The hub joins a driven wheel to its gearbox and carries the wheel in its own bearings. Distances run outward from the gearbox's face.

- Gearbox shaft: 14 mm, ending at 35 mm, with a 5 × 5 × 25 mm key from 7 to 32 mm that stands 2 mm proud. The shaft's boss ends at 3 mm.
- Two 6005 bearings (25 × 47 × 12 mm) at 7 to 19 and 29 to 41 mm, with a spacer between their inner rings.
- A 30 × 47 × 7 mm lip seal at 44.5 to 51.5 mm, where the housing ends.
- The wheel's 5 mm web bears at 59 mm. It has a 28 mm bore and six M5 screws on a 44 mm circle.
- The wheel's cover begins at 66 mm.
- Torque: 40 N·m peak. Wheel load: 260 N at 50 mm, with 155 N sideways at the tread, 75 mm from the axis.
- 80 a year.

Everything here must run on one axis, so I turn the hub from C45 and grind the bearing journal, the seal's land and the wheel's pilot together. The land is hardened, because the lip rubs there.

The 25 mm journal ends in a 30 mm shoulder at 41 mm, which is also the seal's land. A circlip groove at 7 mm closes the bearing stack from the other end. The 56 mm flange, 6 mm thick, starts at 53 mm and so clears the housing by 1.5 mm. Its six M5 threads go right through, and a 4 mm pilot centres the wheel.

The keyway is broached from the inner end to 41 mm, where the bore opens to 20 mm and lets the broach out. At 40 N·m the key bears 40 / 0.007 = 5,700 N on 20 × 2 mm, or 143 MPa, which C45 takes. About 3 mm of steel remains between keyway and journal, and 2.3 mm under the circlip groove.

CAD program (CadQuery, mm):

```python
"""Wheel hub."""

import cadquery as cq

LEAD_IN = 0.5
NOSE_D = 56
WHEEL_BEARING = (25, 47, 12, 32)  # 6005: bore, outside, width, inner ring
INNER_BEARING_Z = 7
OUTER_BEARING_Z = 29
HUB_Z, HUB_FLANGE_Z, HUB_PILOT_D, HUB_SEAL_D, WHEEL_PCD = (3.8, 63), (53, 59), 28, 30, 44
OUTPUT_D = 14
OUTPUT_KEY = (5, 25)
HUB_KEYWAY = 9.3


def half_section(points):
    """A turned piece's half section through corners (r, z) or (r, z, chamfer)."""
    corners = []
    for before, here, after in zip(points[-1:] + points[:-1], points, points[1:] + points[:1]):
        spot = cq.Vector(*here[:2])
        corners += [spot + (cq.Vector(*p[:2]) - spot).normalized() * here[2] for p in (before, after)] if len(here) > 2 else [spot]
    return cq.Workplane("XZ").polyline([(p.x, p.y) for p in corners]).close()


SEAT_TOP, HUB_JOURNAL_D, HUB_SPIGOT_D = OUTER_BEARING_Z + WHEEL_BEARING[2], WHEEL_BEARING[0] + 0.01, HUB_PILOT_D - 0.05  # k5 and e6
HUB_GROOVE = (23.9, 1.3)

journal, groove, pilot = HUB_JOURNAL_D / 2, HUB_GROOVE[0] / 2, HUB_SPIGOT_D / 2
(foot, tip), (back, face) = HUB_Z, HUB_FLANGE_Z
hub = half_section([
    (OUTPUT_D / 2, foot, LEAD_IN), (journal, foot, LEAD_IN),
    (journal, INNER_BEARING_Z - HUB_GROOVE[1]), (groove, INNER_BEARING_Z - HUB_GROOVE[1]),
    (groove, INNER_BEARING_Z), (journal, INNER_BEARING_Z),
    (journal, SEAT_TOP), (HUB_SEAL_D / 2, SEAT_TOP, 1), (HUB_SEAL_D / 2, back),
    (NOSE_D / 2, back, LEAD_IN), (NOSE_D / 2, face, LEAD_IN),
    (pilot, face), (pilot, tip, LEAD_IN),
    (10, tip, LEAD_IN), (10, SEAT_TOP), (OUTPUT_D / 2, SEAT_TOP),
]).revolve(360, (0, 0), (0, 1))
hub = hub.cut(cq.Workplane("XY").box(HUB_KEYWAY, OUTPUT_KEY[0], SEAT_TOP, centered=(False, True, False)))  # keyway DIN 6885
hub = hub.cut(
    cq.Workplane("XY", origin=(0, 0, back))
    .polarArray(WHEEL_PCD / 2, 0, 360, 6)
    .circle(5 / 2)
    .extrude(face - back)
)  # tapped M5

result = hub
```
